- Holds the upper bearing and the oil seal of a gearbox's input pinion, just under the motor.
- Heights are from the joint between gearcase and motor plate, on the pinion's axis.
- Motor plate: a seat 90 across, open from below, 6.5 deep up to a shoulder; above it an 85 opening for the motor's spigot.
- Bearing 16004: 42 outside, 8 wide, from −14 to −6. Its outer ring must slide in by hand with about 0.1 of end float. It pushes upward with up to 520 N.
- Lip seal: 42 outside, 7 wide, on a 30 mm sleeve that reaches up to 6.5.
- A gear's rim turns below, its top at −15.5.
- Oil mist below, dry above. Yearly need: 2,000.

Bearing and seal must run true to the seat in the motor plate, so the cap is turned with its rim and bearing seat in one chucking. C45 from a sawn slice of bar does the job, blackened against rust.

The rim is 90.06 for a press fit of 0.06. It goes in from below against the shoulder, so the bearing's upward 520 N pushes it home. The rim's underside stops 0.5 above the joint and can't hold the plate off the gearcase.

The bearing seat is 42.01, a sliding fit. Its shoulder at −5.9 leaves the 0.1 of float. A throat of 37 separates the bearing from the seal seat above and clears the 30 mm sleeve by 3.5 all round.

The hub is 52 outside, a wall of 5 round the bearing, and ends at −13.5, 2 mm above the gear.

The model, in CadQuery:

```python
"""Input cap. Carries the upper input bearing and the lip seal that shuts the oil bath."""

import cadquery as cq

lead_in = 0.5
cap_tight = 0.06
sliding = 0.01  # play on the diameter of rings that are pushed home by hand
opening_d = 85
relief_d, relief_h = 90, 6.5  # the input cap's seat under the motor opening
bearing_16004 = (20, 42, 8)
upper_input_z = -14
end_float = 0.1
cap_bottom, cap_top, cap_hub_d, cap_throat, input_seal_w = -13.5, 4, 52, 37, 7
sleeve_bottom = upper_input_z + bearing_16004[2]


def input_cap_outline():
    """Outside, then bore, both from the underside up."""
    rim, hub, seat, throat = (relief_d + cap_tight) / 2, cap_hub_d / 2, (bearing_16004[1] + sliding) / 2, cap_throat / 2
    shoulder, seal_z, lip = sleeve_bottom + end_float, cap_top - input_seal_w - lead_in, opening_d / 2
    outside = [(hub - lead_in, cap_bottom), (hub, cap_bottom + lead_in), (hub, -1.5), (hub + 2, lead_in), (rim - 0.3, lead_in), (rim, lead_in + 0.3), (rim, relief_h - lead_in), (rim - lead_in, relief_h)]
    bore = [(seat + lead_in, cap_bottom), (seat, cap_bottom + lead_in), (seat, shoulder), (throat, shoulder), (throat, seal_z), (seat, seal_z), (seat, cap_top - lead_in), (seat + lead_in, cap_top),
            (lip - 1, cap_top), (lip, cap_top + 1), (lip, relief_h)]
    return outside, bore


outside, bore = input_cap_outline()
result = cq.Workplane("XZ").polyline(outside + bore[::-1]).close().revolve(360, (0, 0, 0), (0, 1, 0))
```
